- Holds the cell of a toy aircraft as a module that a child slides in and out by hand.
- Datum: middle of the front face, at its bottom edge; y aft, z up, mm.
- Contents, put in from above: pouch cell 30 x 20 x 8.5 with a 0.7 cushion on it; circuit board 30.2 x 7 x 0.8, centred at y 4.4, underside z 4.3. On the board stands a socket 6 x 6 x 3.5 at x -4.3, flush with the front, its nose pointing forward. The board warms up.
- A flat lid closes the top, with a 0.5 lip inside the walls and two posts, at x ±14.4 and y 2, that hold the board down; lid included, height at most 10.9.
- Bay: 32.6 wide over the first 5.5, then about 42. Kerbs beside the module reach z 1.55. Under the board, the bay's floor has a row of 4.2 vents.
- To hold it in: two jambs, front faces at y 23.4, 38.3 apart. Behind y 24.5 fingers can reach.
- Must survive 1 m falls and hundreds of changes.
- 100,000 a year.

The catch has to flex hundreds of times, and PP does that well, so box and latches are one injection moulding with 0.75 mm walls.

The box is 32.2 x 30 mm, which leaves 0.2 mm a side in the nose of the bay. From each flank grows an arm, 2 mm thick at its root and 1.6 mm further out, with a square barb that overlaps its jamb by 0.6 mm. A ramp pushes it in on the way past. Finger pads stand behind the jambs, where they can be squeezed. Ahead of the pads the arms stand at most 1.25 mm off the box and come to rest against it, so a strong grip can't overbend them. Their lower edges are at z 1.95, just over the kerbs.

Inside, ledges carry the board and a cross wall keeps the cell off it. The front wall is open above the board for the socket, so everything drops in from above. Four 1.6 mm holes under the board let heat out.

The part in CadQuery (millimetres):

```python
"""Battery case, in the aircraft's axes: the brief's datum lies at (0, -1, 4.1)."""

import math
import cadquery as cq

WALL = 0.75
DRAFT = 1
SEAT_DRAFT = 0.6
LEAD_IN = 0.3
COVER_REAR = 23.5
RIB = 0.85
JAMB_L = 1.1
CASE_W, CASE_FRONT, CASE_REAR, CASE_Z, CASE_H, CASE_R = 32.2, -1, 29, 4.1, 10.7, 1.3
CASE_RIM = CASE_Z + CASE_H - WALL
LATCH_ROOT = 10.5
LATCH_T = 1.6
LATCH_H = 8
LATCH_GAP = 1.25
LATCH_FLARE = 0.8
BARB_H, BARB_L, BARB_PLAY, GRIP_L = 0.8, 3, 0.3, 2.5
PROTECTION_SIZE, PROTECTION_Y, PROTECTION_Z = (30.2, 7, 0.8), CASE_FRONT + 4.4, 8.4  # its board
PROTECTION_TOP = PROTECTION_Z + PROTECTION_SIZE[2]
LEDGE_W, LEDGE_X, LEDGE_Y, BREATHER_D, BREATHER_XS = 1, 14.4, CASE_FRONT + 2, 1.6, (0, 3, 6, 9)
POWER_X = -4.3
SOCKET_SIZE = (6, 6, 3.5)


def case_outline(inset=0):
    """The case's rounded outline, placed at its rim."""
    outline = (
        cq.Sketch()
        .rect(CASE_W - 2 * inset, CASE_REAR - CASE_FRONT - 2 * inset)
        .vertices()
        .fillet(max(CASE_R - inset, 0.3))
    )
    return cq.Workplane("XY", origin=(0, (CASE_FRONT + CASE_REAR) / 2, CASE_RIM)).placeSketch(outline)


def case_room():
    """The inside of the battery case, with the mouth for its socket."""
    room = case_outline(WALL).extrude(CASE_Z + WALL - CASE_RIM, taper=SEAT_DRAFT)
    mouth_w, mouth_l, mouth_h = SOCKET_SIZE[0] + 0.2, 4 * WALL, CASE_RIM - PROTECTION_TOP
    flare = 2 * mouth_h * math.tan(math.radians(3 * DRAFT))
    mouth = (
        cq.Workplane("XY", origin=(POWER_X, CASE_FRONT, PROTECTION_TOP))
        .rect(mouth_w, mouth_l)
        .workplane(offset=mouth_h)
        .rect(mouth_w + flare, mouth_l + flare)
        .loft(ruled=True)
    )
    return room.union(mouth)


def latch():
    """A tapered arm with a ramp, a square barb and a finger pad. Squeezed, it lies against the case before it is overstrained."""
    wall, barb, knee = CASE_W / 2, COVER_REAR - JAMB_L - BARB_PLAY, CASE_REAR - GRIP_L - 2
    inner = wall + LATCH_GAP
    outer = inner + LATCH_T
    points = [
        (wall - WALL / 2, LATCH_ROOT - 3.6),
        (outer, LATCH_ROOT - 1.2),
        (outer, barb - BARB_L),
        (outer + BARB_H, barb - 0.6),
        (outer + BARB_H, barb),
        (outer, barb),
        (outer, knee),
        (outer + LATCH_FLARE, CASE_REAR - GRIP_L),
        (outer + LATCH_FLARE, CASE_REAR),
        (inner + LATCH_FLARE, CASE_REAR),
        (inner + LATCH_FLARE, CASE_REAR - GRIP_L + 0.3),
        (inner, knee + 0.3),
        (wall + RIB, LATCH_ROOT),
        (wall - WALL / 2, LATCH_ROOT - 0.3),
    ]
    top = cq.Wire.makePolygon([cq.Vector(x, y, CASE_RIM) for x, y in points], close=True)
    inset = LATCH_H * math.tan(math.radians(SEAT_DRAFT))
    bottom = top.offset2D(-inset, "intersection")[0].translate(cq.Vector(0, 0, -LATCH_H))
    return cq.Workplane(obj=cq.Solid.makeLoft([top, bottom], True))


floor, rib = CASE_Z + WALL, WALL + 0.1

case = (
    case_outline()
    .extrude(CASE_Z - CASE_RIM, taper=SEAT_DRAFT)
    .faces("<Z")
    .edges()
    .chamfer(LEAD_IN)
)
arm = latch()
case = case.union(arm).union(arm.mirror("YZ")).cut(case_room())

# wall between the board and the cell
board_wall = (
    cq.Workplane("XY", origin=(0, PROTECTION_Y + PROTECTION_SIZE[1] / 2 + rib / 2, floor))
    .rect(CASE_W - WALL, rib)
    .extrude(PROTECTION_TOP - floor, taper=SEAT_DRAFT)
)

# ledges under the board
ledges = (
    cq.Workplane("XY", origin=(0, (LEDGE_Y + PROTECTION_Y) / 2, floor))
    .rarray(2 * LEDGE_X + 1, PROTECTION_Y - LEDGE_Y, 2, 2)
    .rect(LEDGE_W + 0.8, LEDGE_W)
    .extrude(PROTECTION_Z - floor, taper=SEAT_DRAFT)
)

# they let the board's heat out
breathers = (
    cq.Workplane("XY", origin=(0, PROTECTION_Y, CASE_Z))
    .pushPoints([(x, 0) for x in BREATHER_XS])
    .circle(BREATHER_D / 2)
    .extrude(WALL)
)

result = case.union(board_wall).union(ledges).cut(breathers)
```
